- The moving rear part of a drone's fin; two per aircraft, 120 a year.
- Datum: the hinge line, and distance down from the rudder's top end, in mm.
- The fin leaves 415 of height between its end caps and ends 1 ahead of the hinge line. The fin's trailing edge, rudder included, is 50 behind it.
- Three hinge pins, 4.8 across and reaching 14 behind the hinge line, sit at 35, 215 and 375.
- A flat metal horn, 3.04 thick, is bonded in with its mid-plane at 141. Its tab reaches from 8 to 28 behind the hinge line, and 2 past the rudder's mid-plane. The horn points inboard on both fins.
- It swings 25° each way without touching the fin.
- At 35 m/s the air pushes with about 15 N, and the horn sees 0.2 N m.
- Rain and sun; weight behind the hinge should be low.

At 15 N a solid piece of light wood is strong enough and needs no mould, ribs or skin. Cedar is sawn to a bevelled strip, slotted, drilled and painted against rain. At about 138 cm³ it weighs some 50 g.

The strip is 412 mm long, which leaves 1.5 mm at each end cap. It is 12 mm thick just behind the hinge, so that the pins have wood round them, and tapers to 1.4 mm at the trailing edge.

The front is bevelled to a 4 mm wide nose. At 25° the nose's corner swings to 0.3 mm ahead of the hinge line, and the fin ends at 1 mm, so it passes with 0.7 mm to spare. A square front would strike the fin.

Holes for the pins are 4.9 mm across and end 15 mm behind the hinge line. The horn's slot is 3.175 mm wide and goes right through, so the horn goes in from either side and one part serves both fins. The tab ends 2 mm past the mid-plane: it is bonded over 7.5 mm of depth at its front and 5.2 mm at its rear. Beyond it the slot stays open, up to 3.5 mm deep, and its round ends stay open right through, 1.6 mm before and behind the tab. All this is filled flush with adhesive on both faces before painting, so that no rain stands in it.

The part in build123d (millimetres):

```python
"""Rudder."""

from build123d import *

UP = (Align.CENTER, Align.CENTER, Align.MIN)
PLAY = 0.1  # of a hinge pin in its hole
RUDDER = (50, 12, 412, 145.5, (35, 215, 375))
HINGE_D = 4.8
HINGE_L = 14
HORN_T, HORN_TAB, HORN_SLOT = 3.04, (8, 28), 3.175
ROD_END_FEMALE_B = 6  # ball width


def aim(origin, z_dir, x_dir=None):
    return Plane(origin=origin, x_dir=x_dir, z_dir=z_dir).location


def surface_section(size):
    chord, thick = size[:2]
    return [(0.6, -2), (4, -thick / 2), (chord, -0.7), (chord, 0.7), (4, thick / 2), (0.6, 2)]


def horn_slot_x(size):
    return size[3] - ROD_END_FEMALE_B / 2 - HORN_T / 2


size = RUDDER

with BuildPart() as flap:
    with BuildSketch(Plane.YZ):
        Polygon(*surface_section(size), align=None)
    extrude(amount=size[2])
    with Locations(*[aim((x, 0, 0), (0, 1, 0)) for x in size[4]]):
        Cylinder((HINGE_D + PLAY) / 2, HINGE_L + 1, align=UP, mode=Mode.SUBTRACT)
    with BuildSketch():
        with Locations((horn_slot_x(size), sum(HORN_TAB) / 2)):
            SlotCenterToCenter(HORN_TAB[1] - HORN_TAB[0], HORN_SLOT, rotation=90)
    extrude(amount=size[1], both=True, mode=Mode.SUBTRACT)

result = flap.part
```
